Background: in a small delivery robot, a steel bridge presses on each wheel's suspension spring. The bridge lies on two short posts. A second post on top of each must clamp it there and carry the plate above.

Heights are from the top of the short post:
- The short post has an M6 thread, 14 mm deep.
- The bridge is 5 mm thick, with a 6.6 mm hole.
- The underside of the upper plate is at 132 mm. It is 3 mm thick and is held by an M6 × 16 screw from above.
- During assembly the wheel hangs, and the relaxed spring holds the bridge about 7 mm above the short posts. The new post should pull it down without a special tool.
- The tyre's side is 23 mm from the post's axis.
- Loads along the axis: up to 200 N either way from the body, and 110 N upwards from the spring.
- 8,000 a year.

The post is a spacer, a clamp and a jack in one, so it gets a male thread below and a female one above. I turn it from 14 mm hexagon bar in free-cutting steel and zinc plate it. The hexagon stays over the full 127 mm, so an ordinary spanner fits anywhere beside the wheel.

The stud is 16 mm long. After 5 mm of bridge, 11 mm go into the short post, less than its 14. With the bridge still 7 mm up, about 4 mm of thread already catch, and turning the post draws the spring down. The thread's relief, 4.6 mm across and 2 mm long, lies inside the bridge, so the shoulder seats flat.

The top is tapped 15 mm deep, and the screw reaches 13. At the relief, 310 N on 16.6 mm² is about 19 MPa. Tightening asks far more: 4 N m clamps with about 3.3 kN, which is 200 MPa, or about 275 MPa with the twist. Cold-drawn bar yields at about 400 MPa. The 10 N m usual for an M6 screw would give nearly 700 MPa and ruin the neck, and a 14 mm spanner reaches that easily. So the post is drawn down with the ordinary spanner, but finished with a torque wrench at 4 N m.

The model, in CadQuery:

```python
"""Upper post. z = 0 is its shoulder, 5 above the top of the short post; ARM_TOP and SENSOR_Z are heights above the floor."""

import math
import cadquery as cq

ARM_TOP = 86
SPRING_POCKET = (29, 2)
SPRING_FITTED = 52
BASE_T = 5
SENSOR_Z = 268
TAP_DRILL = {3: 2.5, 4: 3.3, 5: 4.2, 6: 5, 8: 6.8}
SPRING_Z = ARM_TOP - SPRING_POCKET[1]
BRIDGE_Z = SPRING_Z + SPRING_FITTED
UPPER_POST_FLATS, UPPER_POST, UPPER_POST_STUD, UPPER_POST_THREAD = 14, SENSOR_Z - BRIDGE_Z - BASE_T, 16, 15

root = 2.3
post = cq.Workplane("XY").polygon(6, UPPER_POST_FLATS / math.cos(math.radians(30))).extrude(UPPER_POST)

# M6 with its relief
post = (
    post.faces("<Z").workplane().circle(root).extrude(2)
    .faces("<Z").workplane().circle(3).extrude(UPPER_POST_STUD - 2)
    .faces("<Z").edges().chamfer(0.7)
)

post = (
    post.faces(">Z").workplane().hole(6, UPPER_POST_THREAD)
    .faces(">Z").workplane().hole(TAP_DRILL[6], UPPER_POST_THREAD + 4)
)

result = post
```
